Needed 80 times a year, this part spans the inside of a drone's frame and anchors two things: the rear eye of a leg actuator and one half of a strap that holds a patient. The frame's two webs are 1.5 mm thick, with outer faces 111 mm apart and 12.2 mm holes in line. The actuator's eye has a 12 mm bore, is 18 mm wide and sits 32 mm from the middle; it pushes or pulls across the part with up to 2.2 kN. The strap pulls down with 265 N, but not at the same time. Assembly is by sliding the part in from one side, with 9 mm free outside each web once it is in place.

The eye and the webs fix the outside at 12 mm, so strength must come from the material. The actuator is the worse load. With the webs' middles 109.5 mm apart and the force spread over the 18 mm eye, the bending moment is about 36.4 N m. A tube with a 7 mm bore has a section modulus of 150 mm³ and bears 243 MPa. That is near the limit of 6061-T6 but about half that of 7075-T6, so I take 7075. The bore removes a third of the mass and only 12 % of the modulus.

The bar is sawn from drawn tube to 118.2 mm. Each end is faced, chamfered by 0.5 mm and grooved to 10 mm for an E-clip just outside the web. The clips allow the bar to slide in from the side and keep threads out of the loaded length.

The model, in OpenSCAD:

```openscad
// Cross bar. Stands in both webs of the deck, and carries a leg drive's rear eye and one half of the back strap.

$fn = 96;

BAR_D = 12;
BAR_BORE = 7;
BAR_END = 3.5;
DECK_W = 111;
SIDES = [1, -1];
eps = 0.01;

// DIN 6799, 10
BAR_CLIP_X = DECK_W / 2 + 0.1;
BAR_GROOVE = 10;
BAR_GROOVE_W = 1.25;

BAR_TIP = BAR_CLIP_X + BAR_END;
BAR_CHAMFER = 0.5;

module cross_bar() {
    hull() {
        cylinder(d = BAR_D, h = 2 * (BAR_TIP - BAR_CHAMFER), center = true);
        cylinder(d = BAR_D - 2 * BAR_CHAMFER, h = 2 * BAR_TIP, center = true);
    }
}

module clip_groove() {
    linear_extrude(BAR_GROOVE_W, center = true)
        difference() {
            circle(BAR_D);
            circle(d = BAR_GROOVE);
        }
}

difference() {
    cross_bar();
    cylinder(d = BAR_BORE, h = 2 * (BAR_TIP + eps), center = true);
    for (i = SIDES)
        translate([0, 0, i * (BAR_CLIP_X + BAR_GROOVE_W / 2)])
            clip_groove();
}
```
